When a toy quadcopter drops onto its belly, the soft battery pouch inside must not be dented by the plastic floor beneath it. Design what lies between them.
- The pouch's thick part is 22.5 mm long, 17.5 mm wide and at most 6.8 mm thick; the whole pouch weighs 3.7 g.
- The floor is flat between two walls 17.8 mm apart, except for a round hump 0.6 mm high and 2.4 mm across its top.
- The circuit board is 12.65 mm above the floor, with a 3 mm soft pad between it and the pouch.
- It goes in together with the pouch, from above, and must not slip out of place on the way.
- One per craft, 200,000 a year.

A pouch is hurt by local pressure, so the bed supports nearly all of its thick part: 21 x 17 mm, which leaves 0.4 mm to the wall on each side as it goes in.

The height comes from the stack. Of the 12.65 mm, the pouch and the upper pad take 9.8. A 3 mm bed makes the total 12.8, so the thickest pouch is held with a light squeeze. The floor's 0.6 mm hump sinks into the foam and leaves 2.4 mm over it.

Foam cut on a steel-rule die is the cheapest way to make a flat cushion. One face is adhesive and sticks to the pouch, so both go down as one piece.

CAD program (CadQuery, mm):

```python
"""Cell bed."""

import cadquery as cq

FOAM_CORNER = 0.8
BED_L, BED_W, BED_T = 21, 17, 3

result = (
    cq.Workplane("XY")
    .box(BED_L, BED_W, BED_T, centered=(True, True, False))
    .edges("|Z")
    .fillet(FOAM_CORNER)
)
```
